An inspection camera rolls about a hollow neck, and this wheel turns it with up to 0.75 N m at a few turns a minute, inside a dry housing. The neck has a ground seat, 18.03 mm across and 4 mm long, behind a 19.97 mm shoulder; a plain bush's 30 mm flange lies 0.1 mm short of that shoulder, and the driving pinion, of brass, module 0.5 with 20 teeth, stands 20 mm from the axis with its teeth from 0.8 to 3.8 mm beyond the shoulder. The wheel is also what keeps the neck from being pulled out, with 15 N from the hanging camera; 40 a year.

At 20 mm centres and module 0.5 the pinion's 20 teeth call for 60 here, a ratio of 3.

The load is small: 0.75 N m at a 15 mm pitch radius is 50 N. On a 3 mm face that bends the teeth with about 80 MPa, which brass C360 bears. Brass also turns and hobs easily. On a brass pinion it wears faster than on a steel one, so the teeth must be kept greased; at a few turns a minute the wear is slow.

The bore is reamed to 18 mm and pressed on the 18.03 mm seat, so no key or screw has to fit in 4 mm of length. Chamfers lead it on.

On the side of the shoulder a boss, 25 mm across and 0.8 high, does two jobs. It puts the teeth level with the pinion, and it runs against the bush's flange when the camera pulls. The teeth themselves stay 0.9 mm off the flange.

CAD program (FreeCAD, mm):

```python
"""Neck wheel, its boss up: z = 0 is the far face of the teeth, and the neck's shoulder lies at z = 3.8."""

import math
import FreeCAD as App
import Part
from FreeCAD import Vector

BACKLASH = 0.08
FINE_MODULE = 0.5
FINE_WHEEL = 60
FINE_FACE = 3
NECK_WHEEL_BORE = 18
NECK_WHEEL_HUB = 0.8


def polar(r, angle):
    return Vector(r * math.cos(math.radians(angle)), r * math.sin(math.radians(angle)), 0)


def teeth(module, count):
    """The face of a spur gear with 20 degree involute teeth; one tooth points along X."""
    pitch_r, alpha = module * count / 2, math.radians(20)
    base, root, tip = pitch_r * math.cos(alpha), pitch_r - 1.25 * module, pitch_r + module

    def half(r):
        a = math.acos(min(base / r, 1))
        return math.degrees((math.pi * module / 2 - BACKLASH) / (2 * pitch_r) + math.tan(alpha) - alpha - math.tan(a) + a)

    edges = []
    for k in range(count):
        mid = 360 * k / count
        rising = [polar(r, mid - half(r)) for r in (root, pitch_r, tip)]
        falling = [polar(r, mid + half(r)) for r in (tip, pitch_r, root)]
        following = polar(root, mid + 360 / count - half(root))
        edges.append(Part.Arc(*rising).toShape())
        edges.append(Part.LineSegment(rising[-1], falling[0]).toShape())
        edges.append(Part.Arc(*falling).toShape())
        edges.append(Part.LineSegment(falling[-1], following).toShape())
    return Part.Face(Part.Wire(edges))


def spur_gear(module, count, face, bore, hub_d, hub):
    gear = teeth(module, count).extrude(Vector(0, 0, face))
    gear = gear.fuse(Part.makeCylinder(hub_d / 2, hub, Vector(0, 0, face)))
    gear = gear.cut(Part.makeCylinder(bore / 2, face + hub + 2, Vector(0, 0, -1))).removeSplitter()
    # Both ends of the bore and the top rim of the hub: the full circles away from the hub's foot
    rims = [e for e in gear.Edges if len(e.Vertexes) == 1 and abs(e.CenterOfMass.z - face) > 0.1]
    return gear.makeChamfer(0.3, rims)


result = spur_gear(FINE_MODULE, FINE_WHEEL, FINE_FACE, NECK_WHEEL_BORE, 25, NECK_WHEEL_HUB)
Part.show(result)
```
